This piece joins a robot hand to its arm and holds the connector board; positions in mm are from the axis and the arm-side end of the centring step, x toward the thumb, y toward the back. The arm's base has a 31.5 centring bore, a 63 face at height 3, four M6 screws at 45° on a 50 circle and a 6 dowel at (0,25), while the hand's two feet stand at height 16 with M3 screws at (-24.4,-11.5), (-19.5,-6.5), (23.5,-7), (23.5,-0.5), 2.5 dowels at (-24.6,-5.3), (19.2,-3.8), and M2 cover screws along x at y 5.6, height 12.5. The 31 x 31 board (y -12.5 to 18.5, corners cut off by 6 at the rear and 2.8 at the front, M2 screws at ±11.5,±8.5) has sockets reaching 4.5 down, 3.5x6 at (9,0) and (3.7,0), 3.5x7.5 at (-8.9,0.4), and 6.8 down, 5.2x10.2 at (-2.6,0.2) with its rear corners rounded to 2.5, 9x3.2 at (0,-8.8) with all corners rounded to 1.5; 98 N may act across the hand 150 up, and 150 pieces are needed yearly.

The outside is round and must centre on the base, so I turn it from 6061 bar and then mill the pockets and holes. Dark grey anodising protects it.

The board's seat is at height 7. The two sockets 6.8 mm deep then end 0.2 mm inside the spigot's face and the other three 2.5 mm inside it, where plugs reach them. Each opening has about 0.4 mm of room round its socket. Shallow reliefs under the board clear its solder pads.

The recess can't have square corners: an M6 hole's centre lies only 1.7 mm outside its side wall, so the hole would break in. Cutting the two rear corners back by 6 mm leaves about 1.5 mm of metal.

Only the pads under the feet, which also take the cover screws, need the full height of 16 mm. The rest is cut down to 12 mm, which saves weight and still gives the M6 screws 9 mm of thread. The M3 heads sink into 5.7 mm counterbores from below, with 6 mm of metal under them.

The model, in build123d:

```python
"""Wrist flange."""

import math
from build123d import *

PRESS = 0.02
LINK_PIN = 2.5
LEAD_IN = 0.3
CLEAR = {1.6: 1.8, 2: 2.2, 2.2: 2.4, 2.5: 2.7, 3: 3.4}  # clearance holes
SCREW_DEPTH = 4.5
FLANGE_D, FLANGE_TOP, SPIGOT_D, SPIGOT_HEIGHT = 63, 16, 31.5, 3
FLANGE_DECK, FOOT_PADS, FLANGE_POCKET = 12, (-14.2, 9), (-12, 12, -26, -15)  # the top is cut down to the deck, but for a pad under each foot
MOUNT_CIRCLE, MOUNT_DOWEL = 50, 6
RECESS, RECESS_FLOOR = (-16, 16, -13, 19), 7
FOOT_BOLTS = {"frame": [(-24.4, -11.5), (-19.5, -6.5)], "bracket": [(23.5, -7), (23.5, -0.5)]}
FOOT_DOWELS, DOWEL_DEPTH = {"frame": (-24.6, -5.3), "bracket": (19.2, -3.8)}, 5.5  # a round hole in the frame and a slot in the bracket take them
FOOT_BOLT_SEAT = 10
WRIST_SCREW = (5.6, 12.5)
PORTS = {"RS485": (9, 0, 3.5, 6), "CAN": (3.7, 0, 3.5, 6), "power": (-2.6, 0.2, 5.2, 10.2), "Ethernet": (-8.9, 0.4, 3.5, 7.5), "USB": (0, -8.8, 9, 3.2)}
PORT_GAP = 0.4
PORT_BOARD_SCREWS = [(x, y) for y in (-8.5, 8.5) for x in (-11.5, 11.5)]
RELIEFS, RELIEF_FLOOR = [(-9, 9, -12.7, 18.7), (-15.7, 15.7, -6, 6), (-12.8, 12.8, 11.2, 16.4)], 4.4  # under the port board's pads


def disc(a, b, d):
    return Face(Wire.make_circle(d / 2, Plane((a, b, 0))))


def belt(*rounds):
    """The outline that runs anticlockwise round circles (a, b, r); a negative r is a hollow, none a corner."""
    rounds = [(Vector(c[0], c[1]), c[2] if len(c) > 2 else 0) for c in rounds]
    runs = []
    for (p, r), (q, s) in zip(rounds, rounds[1:] + rounds[:1]):
        way = (q - p).normalized().rotate(Axis.Z, math.degrees(math.asin((r - s) / (q - p).length)))
        out = Vector(way.Y, -way.X)
        runs.append((p + out * r, q + out * s, way))
    edges = []
    for (start, end, way), following in zip(runs, runs[1:] + runs[:1]):
        edges.append(Edge.make_line(start, end))
        if (following[0] - end).length > 1e-6:
            edges.append(Edge.make_tangent_arc(end, way, following[0]))
    return Face(Wire(edges))


def outline(*corners):
    """A polygon through corners (a, b) or (a, b, fillet radius)."""
    points = [Vector(c[0], c[1]) for c in corners]
    if sum(p.cross(q).Z for p, q in zip(points, points[1:] + points[:1])) < 0:
        return outline(*corners[::-1])
    rounds = []
    for k, (p, corner) in enumerate(zip(points, corners)):
        r = corner[2] if len(corner) > 2 else 0
        back, on = (points[k - 1] - p).normalized(), (points[(k + 1) % len(points)] - p).normalized()
        centre = p + (back + on) * (r / abs(on.cross(back).Z)) if r else p
        rounds.append((centre.X, centre.Y, math.copysign(r, on.cross(back).Z)))
    return belt(*rounds)


def rect(a0, a1, b0, b1, r=0):
    return outline((a0, b0, r), (a1, b0, r), (a1, b1, r), (a0, b1, r))


def polar(radius, angle, about=(0, 0)):
    return about[0] + radius * math.cos(math.radians(angle)), about[1] + radius * math.sin(math.radians(angle))


def along_x(sketch, x0, x1, mode=Mode.ADD):
    """Extrudes a sketch drawn in y, z."""
    extrude(Plane.YZ.offset(x0) * sketch, x1 - x0, dir=(1, 0, 0), mode=mode)


def along_z(sketch, z0, z1, mode=Mode.ADD):
    """Extrudes a sketch drawn in x, y."""
    extrude(Plane.XY.offset(z0) * sketch, z1 - z0, dir=(0, 0, 1), mode=mode)


def turned(*corners, mode=Mode.ADD):
    """Revolves a half section (radius, z) about z."""
    revolve(Plane.XZ * outline(*corners), Axis.Z, mode=mode)


def reamed(axis, centre, d, mouth, end, both=False):
    """A hole along x, y or z for a pin, shaft or bush, with a lead-in at its mouth or at both ends."""
    k, r, depth = "xyz".index(axis), d / 2, abs(end - mouth)
    far = [(r, depth - LEAD_IN), (r + LEAD_IN, depth)] if both else [(r, depth)]
    frame = Plane((*centre[:k], mouth, *centre[k:]), z_dir=tuple((end - mouth) * (i == k) for i in range(3)))
    add(frame * Solid.revolve(Plane.XZ * outline((0, 0), (r + LEAD_IN, 0), (r, LEAD_IN), *far, (0, depth)), 360, Axis.Z), mode=CUT)


CUT = Mode.SUBTRACT
MOUNT_HOLES = [polar(MOUNT_CIRCLE / 2, 45 + 90 * k) for k in range(4)]


def sided(a, b):
    """A span on one side of the middle plane, and its mirror image."""
    return (a, b), (-b, -a)


def recess_corners(less=0.0):
    """The recess for the port board, with its corners cut back from the mounting screws."""
    x0, x1, y0, y1 = (v + way * less for v, way in zip(RECESS, (1, -1, 1, -1)))
    return [(x0 + 2.8, y0), (x1 - 2.8, y0), (x1, y0 + 2.8), (x1, y1 - 6), (x1 - 6, y1), (x0 + 6, y1), (x0, y1 - 6), (x0, y0 + 2.8)]


with BuildPart() as flange:
    rim, spigot = FLANGE_D / 2, SPIGOT_D / 2
    turned((0, 0), (spigot - 0.3, 0), (spigot, 0.3), (spigot, SPIGOT_HEIGHT), (rim - 0.3, SPIGOT_HEIGHT), (rim, SPIGOT_HEIGHT + 0.3),
           (rim, FLANGE_TOP - 0.5), (rim - 0.5, FLANGE_TOP), (0, FLANGE_TOP))
    for span in ((-rim, FOOT_PADS[0]), (FOOT_PADS[1], rim)):
        along_z(rect(-rim, rim, *span), FLANGE_DECK, FLANGE_TOP, CUT)
    along_z(rect(*RECESS[:2], -rim, rim), FLANGE_DECK, FLANGE_TOP, CUT)
    along_z(rect(*FLANGE_POCKET, 3.2), RECESS_FLOOR, FLANGE_TOP, CUT)
    along_z(outline(*((*corner, 3.2) for corner in recess_corners())), RECESS_FLOOR, FLANGE_TOP, CUT)
    for relief in RELIEFS:
        along_z(rect(*relief, 2.1), RELIEF_FLOOR, RECESS_FLOOR, CUT)
    for name, (x, y, w, h) in PORTS.items():
        a, b = w / 2 + PORT_GAP, h / 2 + PORT_GAP
        keyed, plain = (a - 0.1 if name == "power" else 1.1), (b - 0.1 if name == "USB" else 1.1)
        along_z(outline((x - a, y - b, plain), (x + a, y - b, plain), (x + a, y + b, max(keyed, plain)), (x - a, y + b, max(keyed, plain))), 0, RECESS_FLOOR, CUT)
    for x, y in MOUNT_HOLES:
        along_z(disc(x, y, 6), 0, FLANGE_TOP, CUT)
    reamed("z", (0, MOUNT_CIRCLE / 2), MOUNT_DOWEL, SPIGOT_HEIGHT, FLANGE_TOP)
    for x, y in sum(FOOT_BOLTS.values(), []):
        along_z(disc(x, y, CLEAR[3]), 0, FLANGE_TOP, CUT)
        along_z(disc(x, y, 5.7), 0, FOOT_BOLT_SEAT, CUT)
    for centre in FOOT_DOWELS.values():
        reamed("z", centre, LINK_PIN - PRESS, FLANGE_TOP, FLANGE_TOP - DOWEL_DEPTH - 1)
    for x, y in PORT_BOARD_SCREWS:
        along_z(disc(x, y, 2), RECESS_FLOOR - SCREW_DEPTH, RECESS_FLOOR, CUT)
    for span in sided(rim - 7, rim):
        along_x(disc(*WRIST_SCREW, 2), *span, CUT)

result = flange.part
```
